- Anchors twelve loop-end steel strings at the tail of a small wooden instrument.
- Datum: tail's flat outer face, centreline, soundboard's outer face.
- Behind the face: a 2 mm rosewood side, then a spruce block 40 mm wide and 24 mm thick. The upper edge is rounded by 1 mm.
- Strings leave toward a bridge whose rear is 88 mm away, where they enter about 4 mm above the soundboard.
- Strings: 0.25 to 0.85 mm thick, 90 N each, 1,080 N in all, steady.
- A cover fits over it: 69.4 mm wide inside, its back 8 mm from the tail's face at the centre and about 6.3 mm at 30 mm out, reaching 36 mm down. It is clamped on a self-clinching M4 pillar that needs a 7.1 mm hole, 15 mm down on the centreline.
- Players change strings at home.

The strings hang on hooks below, run up the plate and turn over a lip toward the bridge. The lip's outer radius is 4 mm, so the strings turn on a smooth curve.

This turn bends the plate at the tail's upper edge: 1,080 N x 6 mm over 46 mm³ is 141 N/mm² for brass 2 mm thick and 68.8 mm wide. At 1 mm it would be 565 N/mm² and fold.

At 400 a year a press tool doesn't pay, so it is laser-cut, bent, tumbled and gilt. The inner bend radius equals the thickness.

The hooks are 2.4 mm wide and lean out 60 degrees, still pointing down, so the pull draws each loop to the root. The middle two stand 9.4 mm apart, which lets their strings pass the pillar.

Two countersunk holes, 23 mm down, take 3 mm wood screws. Strings cross them, so the heads must lie flush. They sit 21 mm below the line where the plate bears on the tail's edge, so at full load each screw is pulled with 1,080 N x 6 mm / 21 mm / 2 = 154 N, under the 178 N I allow in spruce.

The model, in CadQuery:

```python
"""Tailpiece."""

from math import radians, tan
import cadquery as cq

STAND = 19  # how far the plan is extruded each way, well past the part
HOOK_FROM = 4.7
HOOK_PITCH = 4.9
TAIL_T, TAIL_HALF, TAIL_WIDE_TO, LIP_H, LIP_Z, LIP_CORNER = 2, 34.4, 14, 4.2, 3, 1.5
HOOK_AT, HOOK_W, HOOK_L, HOOK_R, HOOK_ANGLE = 31, 2.4, 2.8, 0.5, 60
TAIL_SCREW_X = 10.6
TAIL_SCREW_AT = 23
TAIL_SCREW_D = 3
TAIL_CLEAR_D = 3.3
END_BUTTON_AT = 15
STANDOFF_D = 7.1
HOOKS = sorted(hand * (HOOK_FROM + HOOK_PITCH * n) for hand in (-1, 1) for n in range(6))
HOOK_SET_BACK = 1.5 * TAIL_T * tan(radians(HOOK_ANGLE / 2))
COMB_AT = HOOK_AT - HOOK_SET_BACK
COMB = cq.Plane(
    cq.Location((0, -TAIL_T / 2, -HOOK_AT), (270 - HOOK_ANGLE, 0, 0)) * cq.Location((0, HOOK_SET_BACK, 0))
)  # at the hooks' roots, Y along them


def tail_plan():
    """The tailpiece from the tail end: X across, Y out of the soundboard."""
    comb, far = HOOKS[-1] + HOOK_W / 2, HOOK_AT + 3 * HOOK_L
    half = [(comb, -far), (comb, -COMB_AT), (TAIL_HALF, -TAIL_WIDE_TO), (TAIL_HALF, 2 * LIP_H + TAIL_T)]
    return cq.Workplane("XZ").polyline(half + [(-x, y) for x, y in half[::-1]]).close()


def comb_gaps():
    """They end high in the bend, so that the strings' loops seat on brass, clear of the wood."""
    gaps = cq.Sketch()
    for left, right in zip(HOOKS, HOOKS[1:]):
        gaps = gaps.push([((left + right) / 2, HOOK_L - HOOK_R)]).rect(right - left - HOOK_W, 2 * HOOK_L).reset()
    return gaps.vertices().fillet(HOOK_R).reset()


def hook_point(along, out):
    """A point of the hooks' side view, as (Y, Z)."""
    point = COMB.toWorldCoords((0, along, out))
    return point.y, point.z


half_t = TAIL_T / 2
bend_z = LIP_Z - 1.5 * TAIL_T  # where the lip's bend meets the plate
bend_y = -half_t + 1.5 * TAIL_T  # where it meets the lip

tailpiece = (
    cq.Workplane("YZ")
    .moveTo(LIP_H, LIP_Z + half_t)
    .lineTo(bend_y, LIP_Z + half_t)
    .tangentArcPoint((-TAIL_T, bend_z), relative=False)
    .lineTo(-TAIL_T, -COMB_AT)
    .tangentArcPoint(hook_point(0, -half_t), relative=False)
    .lineTo(*hook_point(HOOK_L, -half_t))
    .lineTo(*hook_point(HOOK_L, half_t))
    .lineTo(*hook_point(0, half_t))
    .tangentArcPoint((0, -COMB_AT), relative=False)
    .lineTo(0, bend_z)
    .tangentArcPoint((bend_y, LIP_Z - half_t), relative=False)
    .lineTo(LIP_H, LIP_Z - half_t)
    .close()
    .extrude(TAIL_HALF, both=True)
    .intersect(tail_plan().extrude(STAND, both=True))
    .cut(cq.Workplane(COMB).placeSketch(comb_gaps()).extrude(TAIL_T, both=True))
)
tailpiece = tailpiece.faces(">Y").edges("|Z").fillet(LIP_CORNER)
tailpiece = (
    tailpiece.copyWorkplane(cq.Workplane("XZ", origin=(0, -TAIL_T, 0)))
    .pushPoints([(-TAIL_SCREW_X, -TAIL_SCREW_AT), (TAIL_SCREW_X, -TAIL_SCREW_AT)])
    .cskHole(TAIL_CLEAR_D, 2 * TAIL_SCREW_D, 90)
    .pushPoints([(0, -END_BUTTON_AT)])
    .hole(STANDOFF_D)
)

result = tailpiece
```
